A spraying drone keeps its flight electronics on a small platform above the power board, under a dome. Design the platform.

Positions are from its centre, y to the rear:

- It rests on four posts with M4 screws at (±58, ±70).
- The dome's foot is 194 x 164 mm; M3 screws hold its rim at (±96, ±81).
- Four vibration mounts with M3 studs at (±34, ±27) carry the flight controller.
- A compass stand takes an M4 screw from below at (0, 46).
- A whip aerial with a 6.5 mm thread stands outside the dome at (44, -100).
- Leads come up at (±57, 8), as many as six on one side. Their largest plug is 10.2 x 5.2 mm.
- The load is about 0.4 kg of electronics and dome, at 6 g in a hard landing.
- All screws are driven from above, except those of stand and aerial.

Yearly need: 200.

The load is only 0.4 x 9.81 x 6 = 24 N, so a flat plate will do, and at 200 a year laser-cut sheet needs no tool. I take 1.52 mm 5052-H32, anodised, with no folds.

The plate is 204 x 174 mm with 8 mm corners, 5 mm beyond the dome's foot all round, which gives the rim a seat and the corner screws some metal. A rounded tab, 18 mm wide, reaches forward to carry the aerial outside the dome. Its hole has 9 mm from centre to edge. The hole is 6.7 mm: at 6.5 mm, the size of the aerial's thread, it would have no clearance and the aerial might jam, and the extra 0.2 mm allows for the laser's tolerance and the anodising.

The largest plug measures 11.5 mm across its corners. The two lead holes are 26 mm, so a bush with a 24 mm bore lets it pass beside the other leads and guards them from the cut edge.

Dome and vibration mounts are screwed from above with nothing to hold a nut below, so their eight holes are 4.2 mm, for clinch nuts.

CAD program (FreeCAD, mm):

```python
"""Tray."""

import FreeCAD as App
import Part
from FreeCAD import Vector

CLEAR = {3: 3.4, 4: 4.5, 6: 6.6, 8: 8.5}
CLINCH_HOLE = 4.2  # for a self-clinching M3 nut
SHEET = 1.52
DECK_POSTS = [(x, y) for x in (-58, 58) for y in (-70, 70)]
TRAY, TRAY_R = (204, 174), 8
DOME_SCREWS = [(x, y) for x in (-96, 96) for y in (-81, 81)]
AERIAL_AT = (44, -100)
AERIAL_HOLE = 6.7  # clears the aerial's 6.5 thread
TRAY_BUSHES = [(57, 8), (-57, 8)]
BUSH_D = 26
DAMPERS = [(x, y) for x in (-34, 34) for y in (-27, 27)]
STAND_AT = (0, 46)
TRAY_NUTS = DOME_SCREWS + DAMPERS


def aerial_tab():
    x, y = AERIAL_AT
    r = 18 / 2
    left, right = Vector(x - r, y, 0), Vector(x + r, y, 0)
    end = Part.Arc(left, Vector(x, y - r, 0), right).toShape()
    sides = Part.makePolygon([right, right + Vector(0, 20, 0), left + Vector(0, 20, 0), left])
    return Part.Face(Part.Wire([end] + sides.Edges)).extrude(Vector(0, 0, SHEET))


plate = Part.makeBox(TRAY[0], TRAY[1], SHEET, Vector(-TRAY[0] / 2, -TRAY[1] / 2, 0))
corners = [e for e in plate.Edges if e.BoundBox.ZLength > SHEET / 2]
plate = plate.makeFillet(TRAY_R, corners)
plate = plate.fuse(aerial_tab()).removeSplitter()

holes = []
for places, d in (([AERIAL_AT], AERIAL_HOLE), (TRAY_BUSHES, BUSH_D), ([*DECK_POSTS, STAND_AT], CLEAR[4]), (TRAY_NUTS, CLINCH_HOLE)):
    for x, y in places:
        holes.append(Part.makeCylinder(d / 2, SHEET + 2, Vector(x, y, -1)))

result = plate.cut(holes)
Part.show(result)
```
